Backbone of a C-shaped roll gripper, hung near its middle. Datum: hanging axis and beam centreline; x along, z up. 12 a year.

- Top, x = 0: 260 × 100 mm pad; lines enter by a 25 mm grommet hole.
- Below: 80 mm square leg at x = 1,400.
- Both sides, 80 mm apart: straps at x = 1,060; hook plates at the far end. The hook arm's pivot, x = −1,220, needs 38.4 mm radius free; a 4 mm end cap is added.
- +y side: M20 × 1.5 gland (990, 0); 18 mm passages (1,386, 22), (1,414, 22), (1,400, −4), (1,400, −30).
- −y side: 25 mm grommet holes (20, −10), (−900, −10); covers centred (1,120, 28), (−110, 28), each with M4 threads at 0 and ±155 and 25 mm openings at ±80.
- Underside: M4 threads at x = 1,177 and 1,253.
- Bending: 2.5 kN·m, from 1.7 kN at the near end.

The beam bends mostly in the vertical plane and also has to hide cables and hoses. A rectangular tube stood on edge does both, and needs only sawing, drilling and tapping.

The side plates fix the width at 80 mm. At 120 mm high with a 4 mm wall the section modulus is about 49 cm³, so 2.5 kN·m gives 51 MPa. Under 1.7 kN the near end sinks less than 3 mm. The material is S355, like the plates welded to it.

The near end stops at x = 1,440, flush with the leg's outer face. The far end stops at −1,175. With its cap that leaves 2.6 mm to the swinging hook arm. The length is 2,615 mm.

The gland and the two side hose holes sit within 10 mm of the centreline, where bending stress is low. The top hole lies under the welded pad, which makes up for the metal removed.

CAD program (build123d, mm):

```python
"""Tool beam."""

from build123d import *

GLAND = 20
GROMMET = 25
POST_TUBE = (80, 80, 5, 10)
BEAM_TUBE = (80, 120, 4, 8)
BEAM_Z = 800
BEAM_ENDS = (-1175, 1440)
BEAM_Y, BEAM_TOP, BEAM_LOW = BEAM_TUBE[0] / 2, BEAM_Z + BEAM_TUBE[1] / 2, BEAM_Z - BEAM_TUBE[1] / 2
BEAM_HOSE = (20, 790)
LEG_X = BEAM_ENDS[1] - POST_TUBE[0] / 2
HATCHES = (1120, -110)
HATCH_Z = 828
HATCH_SCREWS = (-155, 0, 155)
HATCH_HOLES = (-80, 80)
VALVE_Z = 700
VALVE_PORTS = [(-14, 122), (14, 122), (0, 96), (0, 70)]  # control cable, pendant cable, air, hook hoses
REGULATOR_X = 1215
REGULATOR_PITCH = 76
PENDANT_LEAD_X = 990
HOOK_Z = 790
HOOK_HOSE_X = -900
X, Y, Z = Vector(1, 0, 0), Vector(0, 1, 0), Vector(0, 0, 1)
CUT = Mode.SUBTRACT
HANGING = (Align.CENTER, Align.CENTER, Align.MAX)


def on(at, up, across=None):
    """The place at a point whose z axis points along up."""
    return Location(Plane(origin=at, z_dir=up, x_dir=across or (Y if abs(Vector(up).X) > 0.999 else (X - Vector(up) * Vector(up).X))))


def side(x, y, z):
    """Stands a plate upright in the x-z plane, its thickness toward -y."""
    return Pos(x, y, z) * Rot(90, 0, 0)


def drill(d, depth, places):
    with Locations(*places):
        Cylinder(d / 2, depth, align=HANGING, mode=CUT)


def tube_section(tube, plane=Plane.XY):
    width, height, wall, radius = tube
    with BuildSketch(plane) as section:
        RectangleRounded(width, height, radius)
        RectangleRounded(width - 2 * wall, height - 2 * wall, radius - wall, mode=CUT)
    return section.sketch


PENDANT_WAY = on((PENDANT_LEAD_X, BEAM_Y, BEAM_Z), Y)
BEAM_WAYS = [Pos(0, 0, BEAM_TOP), side(BEAM_HOSE[0], -BEAM_Y, BEAM_HOSE[1]), side(HOOK_HOSE_X, -BEAM_Y, HOOK_Z)]
VALVE_SEAT = on((LEG_X, BEAM_Y, VALVE_Z), Y, -X)
HATCH_SEATS = [side(x, -BEAM_Y, HATCH_Z) for x in HATCHES]
REGULATOR_SEAT = on((REGULATOR_X, 0, BEAM_LOW), -Z)

down, wall = Pos(0, 0, -BEAM_Z), BEAM_TUBE[2]
with BuildPart() as tube:
    extrude(tube_section(BEAM_TUBE, Plane.YZ.offset(BEAM_ENDS[0])), amount=BEAM_ENDS[1] - BEAM_ENDS[0])
    drill(GROMMET, wall, [down * way for way in BEAM_WAYS + [seat * Pos(x, 0) for seat in HATCH_SEATS for x in HATCH_HOLES]])
    drill(GLAND, wall, [down * PENDANT_WAY])
    drill(18, wall, [down * VALVE_SEAT * Pos(p) for p in VALVE_PORTS])
    drill(4, wall, [down * seat * Pos(x, 0) for seat in HATCH_SEATS for x in HATCH_SCREWS] + [down * REGULATOR_SEAT * Pos(x * REGULATOR_PITCH / 2, 0) for x in (-1, 1)])

result = tube.part
```
